- Carries the drive of a robot's last axis from a toothed belt to a mitre gear, round a fixed tube.
- Datum: the point where the two gear axes cross; distances run outward along the shaft.
- Mitre gear: bore 20 mm, from 14 to 28.5 mm, with two M4 set screws at 23.5 mm, 90° apart; then a 0.5 mm shim.
- Two 6804 bearings (bore 20 mm), at 29 to 36 and 45 to 52 mm, pressed on; the outer one needs a stop.
- Belt: HTD, 3 mm pitch, 6 mm wide, centred at 57.5 mm; this end has 30 teeth.
- Fixed tube inside: 14 mm. A 14 × 22 × 4 mm lip seal runs on it and is pressed into this part's outer end.
- A cover begins at 64.4 mm.
- Up to 1.3 Nm and 5,000 rpm; grease inside.
- 400 a year.

Thirty teeth of 3 mm pitch leave only 2.6 mm between the groove bottoms and a 20 mm shaft, too little for a separate pulley with its own fixing. So pulley and shaft are one piece of C45: turned, its grooves and flats milled, its seats ground, then blackened.

The bore is 16 mm, 1 mm clear of the fixed tube all round. That leaves a 2 mm wall, in which 1.3 Nm makes a shear stress of only 1.4 MPa. The seat is 20.01 mm for a light press of the bearings, and a 23 mm collar at 52 mm stops the outer one.

Two flats, 0.5 mm deep and 90° apart, take the gear's set screws, so the screws can't slip round and their burrs stay below the seat. The wall there is still 1.5 mm.

The teeth are 7.5 mm wide for the 6 mm belt and have no flanges, so the belt slides on from the end. The seal's 22 mm recess lies under the teeth, which keeps the shaft's end at 61.25 mm, clear of the cover.

CAD program (CadQuery, mm):

```python
"""J6 pulley shaft."""

import math
import cadquery as cq

INTERFERENCE = 0.03
FORK_COVER_Y = 52
SEAL_D = 22
SEAL_WIDTH = 4
WRIST_WAY = 16
BEVEL_SCREW_AT = 23.5

PITCH, TEETH = 3, 30
GROOVE = (1.984, 1.3, 0.38, 0.25)  # width and depth of a groove; pitch line over the tips; radius at the tips
BEARING_6804 = (20, 32, 7)


def stepped(steps, breaks):
    """A turned profile (radius, z) from steps (diameter, from z, to z). Its outside corners are broken; give a bore's break negative."""
    out = []
    for k, (d, z0, z1) in enumerate(steps):
        r = d / 2
        proud = [not 0 <= j < len(steps) or (d - steps[j][0]) * breaks > 0 for j in (k - 1, k + 1)]
        out += [(r - breaks, z0), (r, z0 + abs(breaks))] if proud[0] else [(r, z0)]
        out += [(r, z1 - abs(breaks)), (r - breaks, z1)] if proud[1] else [(r, z1)]
    return out


WRIST_BELT_Y, WRIST_PULLEY_WIDTH = 57.5, 7.5
HALF_PULLEY = WRIST_PULLEY_WIDTH / 2
GEAR_FLAT = BEARING_6804[0] / 2 - 0.5  # each mitre gear is locked by two set screws, on two flats
SHAFT_TEETH = (WRIST_BELT_Y - HALF_PULLEY, WRIST_BELT_Y + HALF_PULLEY)
SEAL_AT = SHAFT_TEETH[1] - SEAL_WIDTH

width, depth, pitch_line, ease = GROOVE
tip = TEETH * PITCH / math.tau - pitch_line
tip_d = round(2 * tip, 2)

outside = [
    (BEARING_6804[0] + INTERFERENCE / 3, 14, FORK_COVER_Y),
    (BEARING_6804[0] + 3, FORK_COVER_Y, SHAFT_TEETH[0]),
    (tip_d, *SHAFT_TEETH),
]
bore = [(WRIST_WAY, 14, SEAL_AT), (SEAL_D, SEAL_AT, SHAFT_TEETH[1])]

piece = (
    cq.Workplane("XZ")
    .polyline(stepped(outside, 0.3) + stepped(bore, -0.3)[::-1])
    .close()
    .revolve(360, (0, 0, 0), (0, 1, 0))
)

# the round-bottomed grooves of an HTD pulley, eased at the tips
half = width / 2
bottom = tip - depth
eased = ease * (1 - math.sqrt(0.5))
slot = (
    cq.Workplane("XY", origin=(0, 0, SHAFT_TEETH[0]))
    .moveTo(bottom + half, half)
    .threePointArc((bottom, 0), (bottom + half, -half))
    .lineTo(tip - ease, -half)
    .threePointArc((tip - eased, -half - eased), (tip, -half - ease))
    .lineTo(tip + 0.2, -half - ease)
    .lineTo(tip + 0.2, half + ease)
    .lineTo(tip, half + ease)
    .threePointArc((tip - eased, half + eased), (tip - ease, half))
    .close()
    .extrude(WRIST_PULLEY_WIDTH)
)
for k in range(TEETH):
    piece = piece.cut(slot.rotate((0, 0, 0), (0, 0, 1), k * 360 / TEETH))

flat = cq.Workplane("XY").box(18, 5, 8, centered=(True, False, True)).translate((0, GEAR_FLAT, BEVEL_SCREW_AT))
for angle in (0, 90):
    piece = piece.cut(flat.rotate((0, 0, 0), (0, 0, 1), angle))

result = piece
```
